This is the window over the LED matrix of an outdoor robot's display. The matrix should show clearly when lit and vanish when dark.

- The window lies inside a light ring whose inner outline is 154 × 183 mm. The two corners at the outer short side are nearly sharp, the two at the inner side have a 23 mm radius.
- The housing's seat is 2.0 mm below the finished face. It is open under the middle, 114 × 138 mm, starting 6 mm from the outer side.
- The finished face has two flat planes that meet in a ridge, 149 mm from the outer side. They fall by 1.8° toward that side and 8.3° toward the inner side. The window must be flush with the ring.
- At the middle of the inner side the seat has a slot 6 mm wide, reaching 4.5 mm in, which is free for use.
- The circuit board is at least 8 mm below the window. A thumb may press with 50 N.
- Rain, jets and sun; 30,000 a year.

The folded face with its crisp ridge calls for a moulding. Polycarbonate takes a thumb or a falling branch without splintering, and a dark tint hides the matrix until it lights. It must be a UV-stabilised grade, as plain polycarbonate yellows and turns brittle in the sun.

The plate is 1.95 mm thick, so that 0.05 mm is left for adhesive on the seat and the face ends flush. The outline is 0.1 mm smaller than the ring on every side, and the adhesive closes the joint against water, except at the slot. That goes right through the seat and on under the ring, so 6 mm of the joint has nothing beneath it and would let water in. Close it there with adhesive from below, from one side of the slot to the other, before the board is fitted.

With 50 N on the middle of the 114 × 138 mm opening, a plate held firmly at its edges bends about 2.7 mm. The board is 8 mm away.

A gate on the edge would leave a scar in a 0.1 mm gap, and one on the face would be seen. I put it on a small pip underneath, 2.6 mm across at its tip, where the slot in the seat gives it room.

The part in CadQuery (millimetres):

```python
"""Display lens: x points forward on the robot, z up out of the display; the ring's inner outline has its outer side at y = -234 and its inner side at y = -51."""

import math
import cadquery as cq

DISPLAY_PLAN, DISPLAY_CORNERS = (-84, 84, -241, -44), (2, 2, 30, 30)
DISPLAY_RIDGE = [(-250, -1.8), (-85, 3.5), (-35, -3.8)]  # y, height of the face
RING_INSET = 3.5
RING_W = 3.5
LENS_T = 2
LENS_GATE = (0, -53)
GATE_PIP_Z = -4.5


def slope(degrees):
    return math.tan(math.radians(degrees))


def display_plan(inset, w0, w1):
    x0, x1, y0, y1 = DISPLAY_PLAN
    return (
        cq.Workplane("XY", origin=((x0 + x1) / 2, (y0 + y1) / 2, w1))
        .rect(x1 - x0 - 2 * inset, y1 - y0 - 2 * inset)
        .extrude(w0 - w1)
        .edges("|Z and <Y")
        .fillet(max(DISPLAY_CORNERS[0] - inset, 0.4))
        .edges("|Z and >Y")
        .fillet(max(DISPLAY_CORNERS[2] - inset, 0.4))
    )


# the display's face, as thick as the lens
drop = LENS_T - 0.05
face = (
    cq.Workplane("YZ")
    .polyline(DISPLAY_RIDGE + [(y, w - drop) for y, w in reversed(DISPLAY_RIDGE)])
    .close()
    .extrude(120, both=True)
)

lens = display_plan(RING_INSET + RING_W + 0.1, 6, -12).intersect(face)

# pip for the gate
pip = cq.Solid.makeCone(
    2.6 / 2,
    2.6 / 2 + 2 * slope(3),
    2,
    pnt=cq.Vector(*LENS_GATE, GATE_PIP_Z),
    dir=cq.Vector(0, 0, 1),
)
lens = lens.union(cq.Workplane(obj=pip))

result = lens
```
